Needed: 20 a year, two in each haptic hand device. Each holds a small gearmotor by its front face above a flat base.

Datum: the gearhead's front face on its axis; x forward, z up.
- Gearhead: 16 mm body behind the face, 7 mm pilot 1 mm long, two M2 threads at y ±6.5.
- Base surface: z −16. M2 screws come up through it at x −5.5, y ±3.5, and reach 3 mm above it.
- One of the two bases also has 2.5 mm dowels at x −5.5, y ±7.5, 3 mm proud. There the bracket sets the mesh of a gear pair.
- Load at that gear: 87 N up or down, 11 mm in front of the face, and 0.48 N m about x.
- A gear clamp 14 mm across turns close in front, from 3.5 mm before the gearhead's face, so nothing may stand out of the bracket's front.

The gear mesh depends on how truly the pilot bore stands to the dowels. So the bracket is one piece of aluminium 6061, milled with face, bore, foot and dowel holes in one set-up. The dowel holes stand square to the bore, so this takes a mill that can index the part. A bent sheet bracket would add the error of its bend.

It is an L. The upright web is 3 mm thick, and the foot runs 11 mm back under the gearhead, also 3 mm thick, which matches the reach of screws and dowels. The dowel holes are 2.52 mm, a close sliding fit. The motor's screws are countersunk, so the front is flat for the turning clamp, which it clears by 0.5 mm.

The web follows the gearhead with a 10 mm radius, narrows to 16 mm below it and widens to 20 mm at the foot. At that waist the gear load bends it by about 87 × 11 = 957 N mm. Over 16 × 3² / 6 = 24 mm³ that is 40 MPa, far below the alloy's yield.

The foot bears more. When the gear is pushed up, the foot bends at its line of holes by 87 × (11 + 5.5) = 1436 N mm. The four holes leave 20 − 2 × 2 − 2 × 2.52 = 10.96 mm of its width. Over 10.96 × 3² / 6 = 16.4 mm³ that is 87 MPa, about a third of the 276 MPa at which 6061-T6 yields.

The part in CadQuery (millimetres):

```python
"""Motor bracket."""

import math
import cadquery as cq

M2 = 2
M2_FREE = 2.2
M2_SINK = 4.5
DOWEL_D = 2.5
DOWEL_SLIP = 0.02
LEAD_IN = 0.3
PILOT_D = 7
FACE_SCREWS = 13
AXIS_HEIGHT = 16
BASE_T = 3
BRACKET_T, BRACKET_W, BRACKET_FOOT, BRACKET_NECK, BRACKET_NECK_R = 3, 20, 11, 16, 6
# on the underside, as (y, x)
BRACKET_SCREWS, BRACKET_DOWELS = ([(y, -BRACKET_FOOT / 2) for y in (-half, half)] for half in (3.5, 7.5))


def seat(body, d):
    """A through hole with a 90 degree lead-in at each point of the chain."""
    return body.cskHole(d, d + 2 * LEAD_IN, 90)


aside = BRACKET_NECK / 2 + BRACKET_NECK_R
drop = math.sqrt((BRACKET_W / 2 + BRACKET_NECK_R) ** 2 - aside**2)
# where the round rim runs into the neck, and the neck into the straight sides
rim = BRACKET_W / 2 / (BRACKET_W / 2 + BRACKET_NECK_R)
rim_y, rim_z = aside * rim, -drop * rim
neck_z = -drop - math.sqrt(BRACKET_NECK_R**2 - (aside - BRACKET_W / 2) ** 2)

web = (
    cq.Workplane("YZ")
    .moveTo(-BRACKET_W / 2, -AXIS_HEIGHT)
    .lineTo(BRACKET_W / 2, -AXIS_HEIGHT)
    .lineTo(BRACKET_W / 2, neck_z)
    .threePointArc((BRACKET_NECK / 2, -drop), (rim_y, rim_z))
    .threePointArc((0, BRACKET_W / 2), (-rim_y, rim_z))
    .threePointArc((-BRACKET_NECK / 2, -drop), (-BRACKET_W / 2, neck_z))
    .close()
    .extrude(BRACKET_T)
)
foot = cq.Workplane("XY", origin=(-BRACKET_FOOT, -BRACKET_W / 2, -AXIS_HEIGHT)).box(
    BRACKET_FOOT, BRACKET_W, BASE_T, centered=False
)
bracket = web.union(foot)

# the 16 mm gearhead's pilot and face screws
back = cq.Workplane("ZY")
front = cq.Workplane("YZ", origin=(BRACKET_T, 0, 0))
bracket = seat(bracket.copyWorkplane(back).pushPoints([(0, 0)]), PILOT_D)
bracket = (
    bracket.copyWorkplane(front)
    .pushPoints([(-FACE_SCREWS / 2, 0), (FACE_SCREWS / 2, 0)])
    .cskHole(M2_FREE, M2_SINK, 90)
)

underside = cq.Workplane("YX", origin=(0, 0, -AXIS_HEIGHT))
bracket = bracket.copyWorkplane(underside).pushPoints(BRACKET_SCREWS).hole(M2)
bracket = seat(bracket.copyWorkplane(underside).pushPoints(BRACKET_DOWELS), DOWEL_D + DOWEL_SLIP)

result = bracket
```
